Needed: 2,000 plates a year that join the tubular body of a positioning drive to its gear head, carry the reducer shaft's bearing and keep grease in and water out (IP65). Measured from the body's front face, forward positive, the body offers a 56 H7 bore and M4 threads at (±29, ±16) mm, while the head side is a 70 mm square with 9 mm corners at 7.5 mm, with a 40 H7 bore 4 mm deep, a 45 x 1.5 mm O-ring in its face round that bore and four M4 threads on a 75 mm circle at 45 degrees. The 15 x 28 x 7 mm bearing sits from +2 to -5 mm with a 15 x 24 x 4 mm shaft seal ahead of it, a 27 mm circlip turns down to +10.3 mm and a shaft end to +8.5 mm, a 53 mm bell turns behind -9.5 mm, and the joint passes 25 N m about the axis.

The bearing must be true to the body bore, so its seat and the 55.96 mm rear spigot open to the same side and are turned in one clamping. Aluminium 6061-T6 cuts quickly and needs no tool of its own.

The bearing lies partly in the 7.5 mm plate and partly in the spigot, which ends at -8.5 mm, 1 mm short of the bell. A circlip groove behind the bearing holds its outer ring. The 24 mm bore ahead takes the seal, and a 32 mm bore in the front pilot clears the turning circlip and shaft end. An O-ring groove in the spigot seals the body, and the flat front face closes on the head's O-ring.

Four screws go rearward into the body. Their heads sink into 4.4 mm counterbores, because the head covers this face, and 3.1 mm of metal stays beneath. At 25 N m each sees 25 / (4 × 0.033) = 190 N sideways, which friction carries. Four plain 4.5 mm holes on the 75 mm circle serve the head.

The model, in CadQuery:

```python
"""Front plate. z = 0 is the body's front face, and z runs rearward, so its signs are opposite to the brief's."""

import math
import cadquery as cq

EDGE = 0.3  # edge break of turned pieces
PILOT_PLAY = 0.04  # a spigot in its bore
SEAT = 0.01
CLEARANCE = {"M4": 4.5}
COUNTERBORE = {"M4": 7.5}
BEARINGS = {"6902": (15, 28, 7, 19.2)}  # bore, outside, width, inner ring's outside
CLIP_28 = {"groove": 29.4, "slot": 1.3}
CORD_DEPTH = 1.2
CORD_GROOVE = 2.1
HEAD = 70  # side of the head's square face
FLANGE_PCD = 75
FLANGE_HOLES = [(sx * FLANGE_PCD / 2 * math.sqrt(0.5), sy * FLANGE_PCD / 2 * math.sqrt(0.5)) for sx in (1, -1) for sy in (1, -1)]
M4_SEAT = 3.1
PLATE_T = 7.5
PLATE_CORNER = 9
ROOM_D = 56
MOTOR_PILOT_D = 40
MOTOR_PILOT_L = 3.5
PLATE_SPIGOT_L = 8.5
PLATE_GROOVE_Z = 4
REDUCER_BEARING_S = -2
PLATE_BORE = [(32, MOTOR_PILOT_L), (24, PLATE_T + REDUCER_BEARING_S), (BEARINGS["6902"][1] - SEAT, PLATE_SPIGOT_L - REDUCER_BEARING_S, 0.5)]
PLATE_CLIP_S = REDUCER_BEARING_S + BEARINGS["6902"][2]
FRONT_SCREWS = [(sx * 29, sy * 16) for sx in (1, -1) for sy in (1, -1)]


def contour(steps, start=0, inside=False):
    """The (r, z) points of a stepped shaft or bore, with a chamfer on every edge that stands out."""
    points, z, way = [], start, -1 if inside else 1
    for k, (d, long, *more) in enumerate(steps):
        before, after = [way * (d - steps[i][0]) / 2 if 0 <= i < len(steps) else math.inf for i in (k - 1, k + 1)]
        first, last = [max(min(more[0] if more else EDGE, rise, long / 2), 0) for rise in (before, after)]
        points += [(d / 2 - way * first, z), (d / 2, z + first), (d / 2, z + long - last), (d / 2 - way * last, z + long)]
        z += long
    return [p for p, q in zip(points, [None] + points) if q is None or math.dist(p, q) > 1e-6]


def half_section(points):
    """The face between a contour and the axis, to revolve about z."""
    return cq.Workplane("XZ").polyline([(0, points[0][1]), *points, (0, points[-1][1])]).close()


def ring_section(inner_d, outer_d, z, width):
    """The section of a ring or a groove, to revolve about z."""
    return cq.Workplane("XZ").moveTo(inner_d / 2, z).rect((outer_d - inner_d) / 2, width, centered=False)


def cord_groove(spigot_d, z):
    return ring_section(spigot_d - 2 * CORD_DEPTH, spigot_d + 1, z, CORD_GROOVE)


SEAM = 0.3  # the edge break that marks the joint of two plates
PLATE_SPIGOTS = [(MOTOR_PILOT_D - PILOT_PLAY, MOTOR_PILOT_L + PLATE_T - 1, 0.4), (ROOM_D - PILOT_PLAY, PLATE_SPIGOT_L + 1, 0.5)]
AXIS = (0, 0, 0), (0, 1, 0)  # the z axis, in the sections' plane

plate = (
    cq.Workplane("XY")
    .rect(HEAD, HEAD)
    .extrude(-PLATE_T)
    .edges("|Z")
    .chamfer(PLATE_CORNER)
    .faces("<Z")
    .edges()
    .chamfer(SEAM)
    .union(half_section(contour(PLATE_SPIGOTS, -PLATE_T - MOTOR_PILOT_L)).revolve(360, *AXIS))
    .cut(half_section(contour(PLATE_BORE, -PLATE_T - MOTOR_PILOT_L, inside=True)).revolve(360, *AXIS))
    .cut(cord_groove(ROOM_D, PLATE_GROOVE_Z).revolve(360, *AXIS))
    .cut(ring_section(PLATE_BORE[1][0], CLIP_28["groove"], PLATE_CLIP_S, CLIP_28["slot"]).revolve(360, *AXIS))
)
plate = (
    plate.copyWorkplane(cq.Workplane("XY"))
    .pushPoints(FLANGE_HOLES)
    .hole(CLEARANCE["M4"])
    .copyWorkplane(cq.Workplane(cq.Plane((0, 0, -PLATE_T), (1, 0, 0), (0, 0, -1))))
    .pushPoints(FRONT_SCREWS)
    .cboreHole(CLEARANCE["M4"], COUNTERBORE["M4"], PLATE_T - M4_SEAT, PLATE_T + 0.1)
)

result = plate
```
